- Joins the undriven end of a gantry beam to its guide blocks.
- Datum: the middle of the front guide block's top face; y runs to the rear along the rail.
- Blocks: two, at y 0 and 82, each 44 mm wide and 78 mm long, with M5 threads 6 mm deep on a pattern of 32 across and 36 along.
- Beam: 60 mm wide and 40 mm high, crossing at right angles with its middle at y 17. Its underside lies 12 mm above the blocks, as at the driven end. It covers the saddle's full width.
- The driven end sets the beam's position along the rail. Here it must be located in y but stay free along its own length.
- Buffers, 16 mm in diameter and centred 4 mm above the blocks' tops, strike at either end with 2.3 kN. They mustn't hit the blocks.
- 300 a year.

Blocks and beam fix the height, so this is a flat 12 mm plate. I mill it from 6061-T6, because both faces must be parallel for the beam to lie true, and anodise it.

It is 46 mm wide and 164 mm long, which puts each end 2 mm beyond the blocks. The buffers then meet the plate first. Their lowest 4 mm overlap the blocks' height, and under a full blow may still bulge past those 2 mm onto an end cap, so that needs a test.

Eight M5 screws hold it to the blocks. Their heads are sunk 5.5 mm, because some lie under the beam. The 6.5 mm left below the heads lets a 12 mm screw enter the blocks by 5.5 of their 6 mm.

Four M6 threads, 12 mm either side of the beam's middle and of the rail's, take the beam's screws. At about 9 kN each and a friction of 0.15 they hold 5.4 kN, more than twice a buffer's blow. Between them a 6 mm bore takes a relieved pin, which locates the beam along the rail and leaves it free lengthwise.

The model, in CadQuery:

```python
"""Left saddle. The origin lies on the rail's middle, level with the blocks' tops and 87 mm in front of the brief's datum: the blocks are at y 87 and 169 here."""

import cadquery as cq

LEAD_IN = 0.5
CLEARANCE = {2: 2.4, 3: 3.4, 4: 4.5, 5: 5.5, 6: 6.6, 8: 9, 10: 11}
COUNTERBORE = {3: 6.5, 4: 8, 5: 10, 6: 11, 8: 15, 10: 18}
DOWEL = 6


def both(half, middle=0):
    return middle - half, middle + half


BLOCKS = {20: (30, 44, 78, 32, 36, 5, 6), 15: (28, 34, 62, 26, 26, 4, 5), 9: (10, 20, 40, 15, 16, 3, 3.5)}  # height, width, length, holes across and along, thread, its depth
SADDLE_Y = (46, 210)
SADDLE_T = 12
Y_BLOCKS = both(41, 128)
BEAM_Y = (74, 134)
BEAM_MID = sum(BEAM_Y) / 2
BEAM_HOLES = [(x, y) for x in both(12) for y in both(12, BEAM_MID)]


def block_holes(width):
    _, _, _, across, along, _, _ = BLOCKS[width]
    return [(x, y) for x in both(across / 2) for y in both(along / 2)]


def make_left_saddle():
    return (
        cq.Workplane("XY")
        .center(0, sum(SADDLE_Y) / 2)
        .rect(BLOCKS[20][1] + 2, SADDLE_Y[1] - SADDLE_Y[0])
        .extrude(SADDLE_T)
        .edges("|Z")
        .fillet(3)
        .faces(">Z")
        .workplane(origin=(0, 0, 0))
        .pushPoints([(x, y + dy) for y in Y_BLOCKS for x, dy in block_holes(20)])
        .cboreHole(CLEARANCE[5], COUNTERBORE[5], 5.5)
        .faces(">Z")
        .workplane(origin=(0, 0, 0))
        .pushPoints(BEAM_HOLES)
        .hole(6)
        .faces(">Z")
        .workplane(origin=(0, 0, 0))
        .pushPoints([(0, BEAM_MID)])
        .cskHole(DOWEL, DOWEL + 2 * LEAD_IN, 90)
    )


result = make_left_saddle()
```
